This part joins the plus of one AA cell to the minus of the next in a toy's battery bay. Each bay has one at either end, so we need 200,000 a year. In both places the plus belongs to the upper cell.

Measure from the bay's floor and from the line midway between the two cells. The cells' axes are 7.3 mm to each side of that line and 7.2 above the floor. The plus nub is 5.1 across and 1.2 high. A coil spring, 5 across, will be welded on opposite the minus end.

The part slides toward the floor into a slot in ABS, 26.54 wide at the bottom and 1.0 deep, with lips 1.3 wide and 1.0 thick over its side edges. Crush ribs will be sized to your thickness. The door is 15.2 above the floor.

It carries 0.35 A, at most 0.75 A, and must not work loose when the toy is dropped.

A flat strip with one raised spot does the whole job, so I stamp it from 0.4 mm DC01 steel. The steel welds well to the spring, and nickel plating keeps the contact faces from rusting.

The plate is 26.6 mm wide, a slight press in the slot, and 14.2 high, which leaves 1 mm under the door. The dimple stands 0.9 mm high and is 3 mm across its top, so it meets the 5.1 mm nub well inside its edge. It holds the cell's shoulder 2.5 mm off the end wall, 0.5 mm clear of the lips. It sits 7.3 mm from the middle; the other half stays flat for the spring.

Barbs 0.3 mm high on the side edges bite into the ABS and hold the plate without a screw. At the opposite end of the bay the same plate must go in with its other long edge first, to keep the dimple at the upper cell. So it has barbs near both long edges, and one tool makes both links.

The part in FreeCAD (millimetres):

```python
"""Link contact. x = 0 is midway between the two cells, with the upper one at +x; y = 0 is level with their axes, 7.2 above the bay's floor;
z = 0 is the plate's back, against the bay's end wall."""

import FreeCAD as App
import Part
from FreeCAD import Vector

CELL_D = 14.3
CELL_PITCH = 14.6
BAY_FLOOR_Y = 13.2
CELL_Y = BAY_FLOOR_Y + CELL_D / 2 + 0.05
CONTACT_T = 0.4
CONTACT_W = 12
CONTACT_H = 2 * (CELL_Y - BAY_FLOOR_Y) - 0.2
BARB_H, BARB_L = 0.3, 1.4  # on each edge; they bite into the slot
DIMPLE_D, DIMPLE_H = 3, 0.9

width = CONTACT_W + CELL_PITCH
dimple = CELL_PITCH / 2

foot = 1 - CONTACT_H / 2
barb = [(width / 2, foot), (width / 2 + BARB_H, foot + BARB_L - BARB_H), (width / 2, foot + BARB_L)]
barb += [(u, -v) for u, v in reversed(barb)]  # a link goes in either edge first
corners = [
    (-width / 2, -CONTACT_H / 2),
    (width / 2, -CONTACT_H / 2),
    *barb,
    (width / 2, CONTACT_H / 2),
    (-width / 2, CONTACT_H / 2),
    *[(-u, v) for u, v in reversed(barb)],
]
points = [Vector(u, v, 0) for u, v in corners]
plate = Part.Face(Part.makePolygon(points + points[:1])).extrude(Vector(0, 0, CONTACT_T))

# the plate's four upright corner edges
corner_edges = [
    e for e in plate.Edges
    if abs(abs(e.CenterOfMass.x) - width / 2) < 1e-4 and abs(abs(e.CenterOfMass.y) - CONTACT_H / 2) < 1e-4
]
plate = plate.makeFillet(0.6, corner_edges)

# the dimple's sides slope at 45 degrees
dimple_foot_r = DIMPLE_D / 2 + DIMPLE_H
plate = plate.fuse(Part.makeCone(dimple_foot_r, DIMPLE_D / 2, DIMPLE_H, Vector(dimple, 0, CONTACT_T))).removeSplitter()
plate = plate.cut(Part.makeCone(dimple_foot_r, DIMPLE_D / 2, DIMPLE_H, Vector(dimple, 0, 0)))

result = plate
Part.show(result)
```
